A toy's greased gearbox turns its drive through a right angle at 3 to 1 from the motor, and again at 2 to 1 at the foot of an upright shaft, and the same small pinion is wanted for both places: two per toy, 200,000 a year. Both shafts are 2 mm steel with knurled ends. The mating crown wheels have 30 and 20 face teeth of module 0.5, lying 7.3 to 8.6 mm and 4.8 to 6.1 mm from the point where the axes cross; at the smaller one an axle and a boss leave room only from 1 to 6.8 mm from that point. The motor runs at 9,000 rpm, and the upright shaft can load its pinion with 25 mN m when blocked.

The ratios of 3 and 2 against 30 and 20 teeth both give 10 teeth. At 200,000 a year it is moulded in acetal, which runs quietly on acetal crowns with little grease.

- Ten teeth at a 20 degree pressure angle would be undercut, so the profile is shifted outward by 0.3 module. This thickens the tooth's foot and brings the tip diameter to 6.2 mm.
- The length is 4.5 mm. At the small crown it can sit from 2.15 to 6.65 mm from the crossing point, which covers the teeth and clears axle and boss. The rest of the length is grip on the shaft.
- The bore is 1.94 mm for a press fit on the knurl, with a lead-in at both ends so that it can go on either way round. About 1 mm of wall remains under the teeth.
- Blocked, the tooth force is 25 / 2.5 = 10 N.

The model, in FreeCAD:

```python
"""Pinion."""

import math
import FreeCAD as App
import Part
from FreeCAD import Vector

MODULE = 0.5
PINION = 10
SHIFT = 0.3
BACKLASH = 0.08
PRESS_D = 1.94
PRESSURE = math.radians(20)
PINION_L = 4.5


def tooth_angle(teeth, radius):
    """Half the angle that an involute tooth fills at a radius; pinions are shifted."""
    involute = lambda angle: math.tan(angle) - angle
    thick = MODULE * (math.pi / 2 + 2 * SHIFT * math.tan(PRESSURE)) - BACKLASH
    return thick / (MODULE * teeth) + involute(PRESSURE) - involute(math.acos(min(1, MODULE * teeth / 2 * math.cos(PRESSURE) / radius)))


def spur(teeth):
    pitch = MODULE * (teeth / 2 + SHIFT)
    root, tip = pitch - 1.25 * MODULE, pitch + MODULE * 0.9
    foot = MODULE * teeth / 2 * math.cos(PRESSURE)

    def on(r, side, n):
        angle = 2 * math.pi * n / teeth + side * tooth_angle(teeth, r)
        return Vector(r * math.cos(angle), r * math.sin(angle), 0)

    edges = []
    for k in range(teeth):
        middle = (foot + tip) / 2
        edges += [
            Part.LineSegment(on(root, -1, k), on(foot, -1, k)).toShape(),
            Part.Arc(on(foot, -1, k), on(middle, -1, k), on(tip, -1, k)).toShape(),
            Part.LineSegment(on(tip, -1, k), on(tip, 1, k)).toShape(),
            Part.Arc(on(tip, 1, k), on(middle, 1, k), on(foot, 1, k)).toShape(),
            Part.LineSegment(on(foot, 1, k), on(root, 1, k)).toShape(),
            Part.LineSegment(on(root, 1, k), on(root, -1, (k + 1) % teeth)).toShape(),
        ]
    return Part.Face(Part.Wire(edges))


def bore(shape, d, z0, z1):
    """A bore with a lead-in at each end."""
    shape = shape.cut(Part.makeCylinder(d / 2, z1 - z0 + 2, Vector(0, 0, z0 - 1)))
    shape = shape.cut(Part.makeCone(d / 2 + 0.2, d / 2, 0.3, Vector(0, 0, z0)))
    return shape.cut(Part.makeCone(d / 2, d / 2 + 0.2, 0.3, Vector(0, 0, z1 - 0.3)))


gear = spur(PINION).extrude(Vector(0, 0, PINION_L))
gear = bore(gear, PRESS_D, 0, PINION_L)

result = gear
Part.show(result)
```
